Needed: the floor of a hydraulic bay, low inside a transport vehicle. Datum: the bay's centre, x forward and y left, in mm.
- The bay measures 821 along x between two bulkheads, and 1,780 along y between two side plates. The bulkheads carry the floor.
- Oil tank, 36 kg: four M8 screws at x -4.5 ± 226, y 590 ± 110
- Pump on rubber mounts, 48 kg: four M8 studs at x -94.5 ± 80, y 260 ± 100
- Valve manifold, 21 kg: four M8 screws at x 105.5 ± 145, y -450 ± 35
- Motor drive, 3 kg: two M5 screws at (-331.5, -380) and (-197.5, -220)
- All units are fitted from above; nobody can reach underneath with a spanner.
- Spilt oil and wash water must run out.
- 20 a year.

Units dropped in from above, with no access below, call for threads in the floor itself. An 8 mm plate gives an M8 screw one diameter of thread, so no nuts are needed. It is laser-cut from S235, 821 x 1,780 mm, and its twelve M8 and two M5 holes are tapped in a jig.

Strength follows easily. If all 108 kg stood at mid-span on a strip 500 mm wide, the moment would be 1,060 N x 0.821/4 = 217 N m and the stress 41 MPa, against 235. That leaves room for jolts.

Four 20 mm drain holes lie near the corners, at x ± 370 and y ± 850. They stay 30 mm inside the edges, clear of the welds.

CAD program (CadQuery, mm):

```python
"""Pump floor."""

import cadquery as cq


def corners(x, y):
    return [(x, y), (-x, y), (-x, -y), (x, -y)]


WIDTH = 1800
SIDE = WIDTH / 2
PANEL_SPLIT = 1000
NICHE = 167  # from the vehicle's middle to the nearer bulkhead
BULKHEAD_T = 8
FLOOR_T = 8
APRON_T = 8
SKIRT_T = 2
APRON_Y = SIDE - SKIRT_T - APRON_T
FLOOR_L, FLOOR_X = PANEL_SPLIT - NICHE - 1.5 * BULKHEAD_T, (PANEL_SPLIT + NICHE + BULKHEAD_T / 2) / 2
DRAIN_D, DRAINS = 20, corners(370, 850)
DRIVE_SCREWS = [(-67, -80), (67, 80)]
PUMP_DRIVE_AT = (-850, -300)
TANK_AT = (-590, 590)
TANK_SCREWS = corners(226, 110)
PUMP_AT = (-680, 260)
PUMP_SCREWS = corners(80, 100)
MANIFOLD_AT = (-480, -450)
MANIFOLD_SCREWS = corners(145, 35)


def moved(points, by):
    return [(x + by[0], y + by[1]) for x, y in points]


PUMP_FLOOR_TAPS = {
    8: moved(TANK_SCREWS, TANK_AT) + moved(MANIFOLD_SCREWS, MANIFOLD_AT) + moved(PUMP_SCREWS, PUMP_AT),
    5: moved(DRIVE_SCREWS, PUMP_DRIVE_AT),
}

result = (
    cq.Workplane("XY")
    .box(FLOOR_L, 2 * APRON_Y, FLOOR_T, centered=(True, True, False))
    .faces(">Z")
    .workplane(origin=(0, 0, 0))
    .pushPoints(DRAINS)
    .hole(DRAIN_D)
)
for size, points in PUMP_FLOOR_TAPS.items():
    result = (
        result.faces(">Z")
        .workplane(origin=(0, 0, 0))
        .pushPoints(moved(points, (FLOOR_X, 0)))
        .hole(size)
    )
```
